A fixed rear foot for a toy turtle, at the right corner of its tail. Datum: the winding knob's axis (x = 0, z = 0), with y measured aft from the shoulders.

- The tail's outer faces are at x = 15.5 and y = 49.5, with a 2 mm corner. The corner is open from x = 11.55 and y = 40.75 outward, between z = -2.2 and z = 4.
- Inside stands a screw well 7.2 mm across at (8, 43), with its top at z = 2.7. The back's screw boss comes down to z = 4 above it. A 2.3 mm screw passes between them.
- The knob, 17 mm across, turns from y = 52 to 57 and needs finger room.
- A child may pull the toe with 70 N in any direction, about 25 mm aft of the screw.
- It must stay in place by itself while the back is fitted.
- Wet use; 100,000 a year.

The hard part is 70 N on a toe 25 mm behind the only screw: 70 x 25 = 1750 N mm sideways. A screw alone would let the foot swing, so its root fills the whole open corner of the tail, 6.2 mm high, and bears on the walls.

From the root a cap reaches over the screw well. Its top is 1.3 mm thick, exactly the space between well and boss, so the body screw clamps it. Its bore of 7.3 mm drops over the 7.2 mm well and holds the foot during assembly.

It is injection moulded in ABS. The visible foot is hollowed from below, which leaves about 2 mm over the middle of the sole, and two 1.6 mm cores thin the root, so these places don't sink. The hollow runs forward beside the tail, to y = 44 at x = 17. If it began at y = 45, the front end of the visible foot would be solid and about 4 mm through, twice the wall over the sole, and would sink. Now 2 to 2.5 mm of wall is left in front of the hollow and above it. Further out the hollow begins further aft, since the foot's edge curves back there. Its wall beside the tail leans 1 degree, so that the mould's core comes out downward. The inner edge keeps more than 10 mm from the knob's axis, which leaves 2 mm beside the knob; fingers grip it above and below the foot.

CAD program (FreeCAD, mm):

```python
"""Right foot."""

import math

import FreeCAD as App
import Part
from FreeCAD import Vector

AXIS_Z = 13  # height of knob, gears, shoulders and feet
WALL = 1.2
DRAFT = 1
RIB_DRAFT = 0.5
PLAY = 0.1
TAIL_HALF = 15.5
TAIL_Y = 49.5
TAIL_R = 2
HOOD_Y = 40.6
SCREWS = [(8.4, -19.1), (8, 43)]
BOSS_Z = 17
WELL_D = 4.8
WELL_WALL = 1.2
SCREW_HOLE_D = 2.6
FOOT = [(41.3, 15.5, 15.5, 0, 0), (42.4, 12.6, 18.7, 3, 1.7), (44, 11.5, 20.6, 4.4, 2.1), (46, 11.2, 22.2, 5.2, 2.2), (50, 11, 23.7, 5.4, 2.2),
        (54, 10.8, 24, 4.9, 2.2), (58, 10.5, 23.6, 4.1, 2), (62, 10.4, 22.4, 3.2, 1.8), (66, 11.3, 20.8, 2.4, 1.5),
        (69, 12.7, 19.1, 1.7, 1.2), (71, 14.1, 17.6, 1.1, 0.8), (72.2, 15.9, 15.9, 0, 0)]
SOLE = [(43.8, 15.8, 15.8, 0), (45, 13.7, 18.9, 5.8), (47, 14, 21.2, 6.4), (50, 13.9, 22.3, 6.6), (54, 12.8, 22.5, 6.3), (58, 12.3, 22.1, 5.5),
        (62, 12, 20.8, 4.6), (65.5, 13.4, 18.8, 3.5), (67, 16, 16, 0)]  # the hollow under it, which foot_notch trims beside the tail
SOLE_Z = -3.2
ROOT_X, ROOT_Y, ROOT_LOW, ROOT_HIGH, ROOT_LAP = 11.6, HOOD_Y + 0.2, 2.2, BOSS_Z - AXIS_Z, 0.2
CAP_BORE, CAP_WALL, CAP_T = WELL_D + 2 * WELL_WALL + PLAY, 1.2, 1.3
ROOT_CORES = [(13, 47), (14.4, 44.2)]
ROOT_CORE_D = 1.6
LEAD_IN = 0.3


def slope(degrees):
    return math.tan(math.radians(degrees))


def polar(radius, degrees):
    return radius * math.cos(math.radians(degrees)), radius * math.sin(math.radians(degrees))


def oval(degrees, fullness):
    """A point of a unit oval: fullness 2 is a circle, more is squarer."""
    c, s = polar(1, degrees)
    size = (abs(c) ** fullness + abs(s) ** fullness) ** (1 / fullness)
    return c / size, s / size


def closed(faces):
    shell = Part.Shell(faces)
    shell.sewShape()
    return Part.makeSolid(shell)


def between(rows, s):
    """The values at s on smooth curves through the rows."""
    k = max(i for i in range(len(rows) - 1) if rows[i][0] <= s + 1e-9)
    a, b = rows[k], rows[k + 1]
    before, after = rows[max(k - 1, 0)], rows[min(k + 2, len(rows) - 1)]
    h = b[0] - a[0]
    t = (s - a[0]) / h
    return [(1 + 2 * t) * (1 - t) ** 2 * a[i] + t * t * (3 - 2 * t) * b[i]
            + h * t * (1 - t) * ((1 - t) * (b[i] - before[i]) / (b[0] - before[0]) - t * (after[i] - a[i]) / (after[0] - a[0]))
            for i in range(1, len(a))]


def spindle(rows, fullness=2.2, count=18):
    """A limb along Y on the plane z = 0, through rows of (place along it, one edge, other edge, height[, depth]).
    The first and last rows have no width: they are round tips."""
    squares = [(s, (a + b) / 2, ((b - a) / 2) ** 2, *(h * h for h in heights)) for s, a, b, *heights in rows]
    first, last = rows[0][0] + 0.03, rows[-1][0] - 0.03
    places = [first + (last - first) * (1 - polar(1, 180 * k / count)[0]) / 2 for k in range(count + 1)]
    halves = [[] for _ in rows[0][3:]]
    for s in places:
        middle, *rest = between(squares, s)
        half, *heights = map(math.sqrt, rest)
        for edges, high, side in zip(halves, heights, (1, -1)):
            points = []
            for i in range(17):
                across, up = oval(180 * i / 16, fullness)
                x = middle + (half - up * high * slope(DRAFT)) * across
                points.append(Vector(x, s, side * up * high * (0 < i < 16)))
            curve = Part.BSplineCurve()
            curve.interpolate(Points=points[::side], Parameters=[float(i) for i in range(17)])
            edges.append(curve.toShape())
    if len(halves) == 2:
        return Part.makeLoft([Part.Wire(list(pair)) for pair in zip(*halves)], True, False, False, 8)
    dome = Part.makeLoft([Part.Wire([e]) for e in halves[0]], False, False, False, 8).Faces[0]
    sides = [e for e in dome.Edges if abs(e.CenterOfMass.z) < 1e-4]
    ends = [e for e in dome.Edges if abs(e.CenterOfMass.z) >= 1e-4]
    chords = [Part.makeLine(e.Vertexes[0].Point, e.Vertexes[-1].Point) for e in ends]
    base = Part.Face(Part.Wire([chords[0], sides[0], chords[1], sides[1]]))
    return closed([dome, base, *(Part.Face(Part.Wire([e, chord])) for e, chord in zip(ends, chords))])


def post(x, y, z0, z1, d, draft=RIB_DRAFT):
    """A round post that is d across at z1, and thicker toward z0."""
    return Part.makeCone(d / 2 + (z1 - z0) * slope(draft), d / 2, z1 - z0, Vector(x, y, z0))


def socket(x, y, z0, z1, d, draft=RIB_DRAFT):
    """A hole that is d across at z1, with a lead-in at its mouth z0."""
    mouth = d + 2 * (z1 - z0) * slope(draft)
    return post(x, y, z0, z1, d, draft).fuse(post(x, y, z0, z0 + LEAD_IN + 0.1, mouth - 0.2, 45))


def tail_plan(less, front, z):
    """The right half of the tail's outline, at height z."""
    side, rear, r = TAIL_HALF - less, TAIL_Y - less, TAIL_R - less
    corner = Part.makeCircle(r, Vector(side - r, rear - r, z), Vector(0, 0, 1), 0, 90)
    before = Part.makePolygon([Vector(0, front, z), Vector(side, front, z), Vector(side, rear - r, z)])
    after = Part.makePolygon([Vector(side - r, rear, z), Vector(0, rear, z), Vector(0, front, z)])
    return Part.Wire([*before.Edges, corner, *after.Edges])


def foot_notch(wall):
    """Where the foot lies round the corner of the tail."""
    less, height = 0.15 - wall, 12
    # wider toward the top, so that the hollow's core comes out downward
    return Part.makeLoft([tail_plan(less, 30, -4), tail_plan(less - height * slope(DRAFT), 30, height - 4)], True, True)


def root_plan(z):
    """The outline of the foot's root at height z, drafted both ways from z = 0."""
    x, y = SCREWS[1]
    less = abs(z) * slope(RIB_DRAFT)
    cap_r, corner_r = CAP_BORE / 2 + CAP_WALL - less, TAIL_R + ROOT_LAP - less
    side, rear = TAIL_HALF + ROOT_LAP - less, TAIL_Y + ROOT_LAP - less
    left, low = ROOT_X + less, ROOT_Y + less
    front = Vector(x + math.sqrt(cap_r ** 2 - (y - low) ** 2), low, z)
    before = Part.makePolygon([front, Vector(side, low, z), Vector(side, rear - corner_r, z)])
    corner = Part.makeCircle(corner_r, Vector(side - corner_r, rear - corner_r, z), Vector(0, 0, 1), 0, 90)
    after = Part.makePolygon([Vector(side - corner_r, rear, z), Vector(left, rear, z),
                              Vector(left, y + cap_r, z), Vector(x, y + cap_r, z)])
    # a spline, as the arc's angle changes a little with the height
    cap = Part.Arc(Vector(x, y + cap_r, z), Vector(x - cap_r, y, z), front).toShape().toNurbs().Edges[0]
    return Part.Wire([*before.Edges, corner, *after.Edges, cap])


def foot_root():
    """The corner of the tail, and the cap over the screw's well."""
    return Part.makeLoft([root_plan(z) for z in (-ROOT_LOW, 0, ROOT_HIGH)], True, True)


x, y = SCREWS[1]
foot = spindle(FOOT).cut(foot_notch(0))
foot = foot.cut(spindle(SOLE, fullness=2.6).translated(Vector(0, 0, SOLE_Z)).cut(foot_notch(WALL)))
foot = foot.fuse(foot_root()).removeSplitter()
foot = foot.cut(socket(x, y, -ROOT_LOW, ROOT_HIGH - CAP_T, CAP_BORE))
foot = foot.cut(Part.makeCylinder(SCREW_HOLE_D / 2, ROOT_HIGH, Vector(x, y, 0)))
for core in ROOT_CORES:
    foot = foot.cut(post(*core, -ROOT_LOW, ROOT_HIGH - 2, ROOT_CORE_D, DRAFT))

result = foot
Part.show(result)
```
